A chromed rod slides through the front cover of an air cylinder, and this bush guides it.

1. The rod is 19.9 mm in diameter. It moves 150 mm at up to 150 mm/s and may also turn.
2. The bush sits in an aluminium cover, in a 23 mm bore. The seat is 30 mm deep from the cover's inner face to a shoulder with a 20.6 mm hole.
3. It may not stand past the inner face, where the piston stops.
4. The worst side load is 1.4 kN, standing still, when someone hangs on the extended rod.
5. It is greased at assembly and not again. A seal outside it keeps dirt away.
6. 5,000 a year.

The load is high only at rest, and grease must last, so I choose phosphor bronze, turned from tube. Bore and outside are finished in one chucking, which keeps the 1.5 mm wall even.

At 25 mm long the bush leaves 5 mm of the seat free, so it cannot reach the piston's stop. Less its chamfers, it carries 1.4 kN over about 24 × 19.9 mm, or 2.9 MPa.

It holds by a press fit alone: 23.07 mm outside in a 23 mm seat. Pressing closes the bore, so it is turned to 20.05 mm and ends near 20 mm, which gives the rod 0.1 mm of play. Both ends taper to 22.4 mm outside to start the press straight, and the bore is chamfered 0.4 mm so that its edge does not scrape the rod.

The model, in build123d:

```python
"""Rod bush."""

from build123d import *

BUSH_D = 23
BUSH_LEN = 25
BUSH_GRIP = 0.07
BUSH_BORE = 20.05  # it closes to 20 when it is pressed in


def half_section(points):
    """Half of a round piece's section, from (diameter, z) corners."""
    with BuildSketch(Plane.XZ) as section:
        Polygon(*[(d / 2, z) for d, z in points], align=None)
    return section.sketch


BUSH_OUTSIDE = [(BUSH_D - 0.6, 0), (BUSH_D + BUSH_GRIP, 1), (BUSH_D + BUSH_GRIP, BUSH_LEN - 1), (BUSH_D - 0.6, BUSH_LEN)]
BUSH_INSIDE = [(BUSH_BORE + 0.8, BUSH_LEN), (BUSH_BORE, BUSH_LEN - 0.4), (BUSH_BORE, 0.4), (BUSH_BORE + 0.8, 0)]

with BuildPart() as bush:
    revolve(half_section(BUSH_OUTSIDE + BUSH_INSIDE), Axis.Z)

result = bush.part
```
